- A robot joint's wires pass through its hollow motor shaft. This part keeps them off the shaft, and carries the output's position to an encoder ring at the far end.
- Measured from the output end, u = 0:
  - output flange: bore 17.03, from u 0 to 4.65, glued
  - motor shaft: bore 19, from u 5.2 to 92, turning at up to 3,030 rpm
  - circuit board: hole 19.5, u 94.2 to 95.8
  - encoder ring: bore 17, from u 97 up, to be set 0.9 either way; its set screw has a 2 mm dog point at u 100.9, which must also clock it
  - ball bearing: bore 17, 5 wide, from u 103.8
- A plastic wire bush, 14.9 across, is glued into the output end.
- Motion: one turn either way, 30 rpm. Load: wires only.
- Yearly need: 24,000.

The shaft's 19 mm bore sets the outside: 18 mm leaves 0.5 mm a side to a surface that spins a hundred times faster. A 15 mm bore takes the wire bush and leaves a 1.5 mm wall. That is a plain length of 6061 tube, so only the ends are turned.

Both ends go down to 16.99 mm. At the output end this makes a shoulder at u 4.65, which sets the depth in the flange. At the other end it lets encoder ring and bearing slide on. The tube ends at u 108.3, inside the bearing's width.

A milled slot, 2.05 mm wide with 1.8 mm between its end centres, takes the dog point. It fixes the ring's angle, yet lets it move 0.9 mm up or down until the screw is tight. The bore's edges are chamfered at both ends.

CAD program (CadQuery, mm):

```python
"""Large guide tube. Drawn in the joint's frame: the output end, u = 0, lies at z = -72.15, and z runs the same way as u."""

import math
import cadquery as cq

LEAD = 0.5  # the tube ends so far short of the bearing's far face
RING_FIT = 0.005  # play a side between the tube's neck and its bearing
out_floor = -72.15
tube_bearing = ("6803", 8.5, 9.95, 13, 5)
front_bearing = -67
tube = (9, 7.5)
DOWEL_PLAY = 0.05
PLATE_TOP = 10
BOARD_POST = 12
BOARD_T = 1.6
BRIDGE_POST = 8
BEARING_RELIEF = 0.5
BOARD_Z = PLATE_TOP + BOARD_POST
BRIDGE_Z = BOARD_Z + BOARD_T + BRIDGE_POST
CODE_GAP = 1.3
CODE_SCREW = 3.8
DOG = (2, 0.9)
OUT_CODE_Z = BOARD_Z + BOARD_T + CODE_GAP
CODE_SET = 0.9


def chamfered(corners):
    """The points of an outline whose corners (r, z, size) are chamfered."""
    points = []
    for before, here, after in zip(corners[-1:] + corners[:-1], corners, corners[1:] + corners[:1]):
        for other in (before, after) if len(here) > 2 else ():
            share = here[2] / math.dist(here[:2], other[:2])
            points.append(tuple(a + (b - a) * share for a, b in zip(here[:2], other[:2])))
        if len(here) == 2:
            points.append(here)
    return points


def section(corners):
    """Half the section of a round piece, from corners (r, z)."""
    return cq.Workplane("XZ").polyline(chamfered(corners)).close()


tube_shoulder = front_bearing - BEARING_RELIEF
tube_neck = tube_bearing[1] - RING_FIT  # both ends of the guide tube are turned to slide in its bearing

outer, inner = tube
top = BRIDGE_Z + tube_bearing[4] - LEAD
step = OUT_CODE_Z - CODE_SET - 0.2
guide_tube_profile = [
    (inner, out_floor, 0.4), (tube_neck, out_floor, 0.3), (tube_neck, tube_shoulder), (outer, tube_shoulder),
    (outer, step), (tube_neck, step), (tube_neck, top, 0.3), (inner, top, 0.4),
]

part = section(guide_tube_profile).revolve(360, (0, 0, 0), (0, 1, 0))

# clocks the encoder ring, and lets it slide until its set screw is tight
slot_width = DOG[0] + DOWEL_PLAY
slot = (
    cq.Workplane("YZ")
    .center(0, OUT_CODE_Z + CODE_SCREW)
    .slot2D(2 * CODE_SET + slot_width, slot_width, 90)
    .extrude(outer)
)

result = part.cut(slot)
```
